Keep splash and dust out of the seam between two links of a robot arm, where one turns against the other at up to 180°/s.

One link has a 108 mm spigot that ends at a flat shoulder. The other link's face runs 0.5 mm from that shoulder, and has a step round the spigot, 115 mm across and 4 mm deep. So the space is 3.5 mm high and 4.5 mm long, from the shoulder to the floor of the step. The seal may grip the spigot; the other link must turn freely, as friction here disturbs the sensing of contact. The seam is greased once, at assembly, before the links are joined.

Coolant mist, 5 to 45 °C. Two such seams per arm, 1,200 seals a year.

Low friction rules out a seal squeezed between both links. I use a ring that grips the spigot with a solid heel and touches the other link only with a thin lip.

Stock V-rings for a 108 mm spigot are higher than the 3.5 mm available, so this one is moulded to suit, in NBR, which stands coolant and grease.

The bore is 106.8 mm: stretched by 1.2 mm, the ring holds itself without glue. The heel is 2.6 mm high and 2.3 mm long. It backs on the shoulder and stays 0.9 mm clear of the step's wall.

The lip leans outward and reaches 4.9 mm from the shoulder when free. The floor is at 4.5 mm, so it is bent back by 0.4 mm and keeps contact with a light touch. At 180°/s it slides at only about 0.2 m/s, which the grease copes with.

CAD program (CadQuery, mm):

```python
"""Large V-ring."""

import cadquery as cq

SEAM = 0.5  # running gap
V_RING_STEP = 4
V_RING_STRETCH = 1.2
V_RING_HEEL, V_RING_PRESS = (2.6, 2.3), 0.4  # its heel, across and along, which stays 0.9 clear of the other link; how far its lip is bent back

flange_d = 108


def make_v_ring(spigot):
    """It grips the spigot, backs on the spigot's link at z = 0, and its greased lip runs on the floor of the other link's step. That step has no room for a stock section, so it is moulded to suit."""
    (across, along), lip, bore = V_RING_HEEL, SEAM + V_RING_STEP + V_RING_PRESS, spigot - V_RING_STRETCH
    # as it is moulded: on the spigot, the whole section moves out by half of the stretch
    section = [(0, 0), (across, 0), (across, along - 0.3), (1, along - 0.1), (across, lip - 0.55), (across - 0.7, lip), (0.2, along + 0.35), (0, along)]
    return (
        cq.Workplane("XZ")
        .polyline([(bore / 2 + x, z) for x, z in section])
        .close()
        .revolve(360, (0, 0, 0), (0, 1, 0))
    )


result = make_v_ring(flange_d)
```
